Each side of a kiosk's rear cabinet has two steel posts, 60 mm wide and 106 mm apart, that end 2,419 mm above the floor, and this panel covers their outer faces and their open heads. M5 threads sit in the middle of each post at heights of 150, 1,230 and 2,310 mm; the heads are 80 mm deep, with a frame plate directly behind them, and neighbouring panels and doors begin at the posts' front and rear faces. Between the posts the panel carries an emergency stop button, a reset button and a key switch, each for a 22 mm hole, with heads of 40, 30 and 30 mm, the stop button between 0.6 and 1.7 m up and struck with 100 N; 48 panels are needed a year.

A hand that slaps the stop button loads the sheet where it has no post behind it. Over the 106 mm gap, a strip 100 mm wide of 1.5 mm steel, less the button's hole, gives by about 0.5 mm under 100 N, so no stiffener is needed.

The stop button sits at 1,300 mm, within easy reach of a standing adult. Reset button and key switch follow 90 and 160 mm below it. All three have 22.5 mm holes on the panel's middle line, where their bodies pass between the posts.

The panel is 226 mm wide, flush with the posts, and runs from 20 mm above the floor to 2,422 mm. There a single flange, 80 mm over the bend, turns in over the heads, with 1.5 mm of air above them and 1.5 mm before the frame plate.

Six 6.5 mm holes take the M5 screws. DC01 is cut by laser and folded once. Without a second flange, the same piece fits both sides.

The part in FreeCAD (millimetres):

```python
"""Cabinet side. Flat on z = 0, with a flange over the posts' heads. x is the height above the floor, and y = 0 is the middle between the posts."""

import math

import FreeCAD as App
import Part
from FreeCAD import Vector

LENGTH = 2100
FRONT = -1840
CEILING = 2395
PANEL = 12
SHELL = 2 * PANEL  # a panel and its backing
OVER = CEILING + SHELL
CLAD = 1.5
CLAD_FOOT = 20
TUBE = 60
FRAME_BACK = FRONT + LENGTH - 10
POST_WIDE = 80
SIDE_SCREW_Z = (150, 1230, 2310)
STOP_Z, STOP_HOLE = 1300, 22.5  # a stop button on each side of the cabinet
BUTTONS = {"Stop button": STOP_Z, "Reset button": STOP_Z - 90, "Loading switch": STOP_Z - 160}  # heights above the floor
CLEAR = {3: 3.4, 4: 4.5, 5: 5.5, 6: 6.6, 8: 9, 10: 11, 12: 13}


def pins(spots, d, long):
    return [Part.makeCylinder(d / 2, long, Vector(x, y, 0)) for x, y in spots]


half, top = (FRAME_BACK - SHELL) / 2, OVER + 2 * CLAD
bend = top - 2 * CLAD, 2 * CLAD  # x and z of the bend's axis


def point(x, z):
    return Vector(x, -half, z)


def bend_arc(r):
    x, z = bend
    s = r * math.sqrt(0.5)
    return Part.Arc(point(x, z - r), point(x + s, z - s), point(x + r, z)).toShape()


profile = Part.Wire([
    Part.makeLine(point(CLAD_FOOT, 0), point(bend[0], 0)),
    bend_arc(2 * CLAD),
    Part.makeLine(point(top, bend[1]), point(top, POST_WIDE)),
    Part.makeLine(point(top, POST_WIDE), point(top - CLAD, POST_WIDE)),
    Part.makeLine(point(top - CLAD, POST_WIDE), point(top - CLAD, bend[1])),
    bend_arc(CLAD),
    Part.makeLine(point(bend[0], CLAD), point(CLAD_FOOT, CLAD)),
    Part.makeLine(point(CLAD_FOOT, CLAD), point(CLAD_FOOT, 0)),
])
side = Part.Face(profile).extrude(Vector(0, 2 * half, 0))
holes = pins([(z, v * (half - TUBE / 2)) for z in SIDE_SCREW_Z for v in (-1, 1)], CLEAR[5] + 1, CLAD)
holes += pins([(z, 0) for z in BUTTONS.values()], STOP_HOLE, CLAD)

result = side.cut(holes)
Part.show(result)
```
